A cabinet lock's spindle may turn only a quarter turn, and this plate sets the limits. It is fixed on the spindle behind the housing.

Datum: spindle axis, and the spindle's shoulder as zero depth.
- Spindle: 10 mm square, 13.6 mm over its rounded corners, behind a shoulder of 17.9 mm diameter. Small lugs staked from the square's flats will hold the plate.
- Housing: two opposite lugs, 5.5 mm wide, from radius 11.62 mm outward at the shoulder and 11.7 mm at their tips, reaching 2.2 mm past the shoulder.
- A wave washer of 22.5 mm outside diameter presses on the front.
- A flat cam lies against the back and must clear the lugs by at least 0.5 mm.
- Turning angle 90°, with 15 N m at either end.
- Everything on the spindle must pass a 29 mm wide opening.
- Quantity: 100,000 a year.

Lugs that reach 2.2 mm past the shoulder, plus 0.5 mm clearance, call for at least 2.7 mm of thickness. Strip of 3 mm S355 gives 0.8 mm of clearance. The plate is flat, so it is pierced and blanked in one tool and zinc plated.

A round hub of 11.3 mm radius turns inside the lugs and backs the whole wave washer. Two opposite fingers reach out to 14.4 mm, or 28.8 mm across, which still passes the opening. Each finger fills a quadrant less 2.75 mm on either side, half a lug's width, so that its flanks meet the lugs flat exactly 90° apart. The four fillets between hub and flanks are only 0.2 mm for this: they end at radius 11.55 mm, 0.07 mm inside the lugs' inner edges, which lie at 11.62 mm beside the shoulder. Fillets of 0.5 mm, as on the fingertips, would run out to 11.9 mm, and the lugs would land on them about 0.08 mm early. Even 0.25 mm would end at 11.61 mm, and 0.01 mm to spare is too little for a blanked edge.

Both fingers strike together. At 15 N m each carries 15 / (2 x 0.013) = 580 N, and the spindle gets no side push. The square hole is 10.2 mm, to slip over the drive square.

CAD program (CadQuery, mm):

```python
"""Stop plate. Two fingers run a quarter turn between the lugs of the housing."""

import cadquery as cq

lug_w = 5.5
lug_r = (11.6, 14.4)
head_d = 23.8
square = 10
stop_t, stop_hub, square_play = 3, 11.3, 0.2
root_r, tip_r = 0.2, 0.5  # fillets at the hub, which end inside the lugs, and on the fingertips

finger_c = (lug_w + head_d) / 2

fingers = (
    cq.Workplane("XY")
    .pushPoints([(-finger_c, finger_c), (finger_c, -finger_c)])
    .rect(head_d, head_d)
    .extrude(stop_t)
    .intersect(cq.Workplane("XY").circle(lug_r[1]).extrude(stop_t))
)

square_hole = (
    cq.Workplane("XY")
    .rect(square + square_play, square + square_play)
    .extrude(stop_t)
    .edges("|Z")
    .fillet(0.6)
)

result = (
    cq.Workplane("XY")
    .circle(stop_hub)
    .extrude(stop_t)
    .union(fingers)
    .edges("|Z")
    .filter(lambda e: abs(min(abs(e.Center().x), abs(e.Center().y)) - lug_w / 2) < 0.01)
    .filter(lambda e: max(abs(e.Center().x), abs(e.Center().y)) < stop_hub)
    .fillet(root_r)
    .edges("|Z")
    .filter(lambda e: max(abs(e.Center().x), abs(e.Center().y)) > lug_r[0])
    .fillet(tip_r)
    .cut(square_hole)
)
```
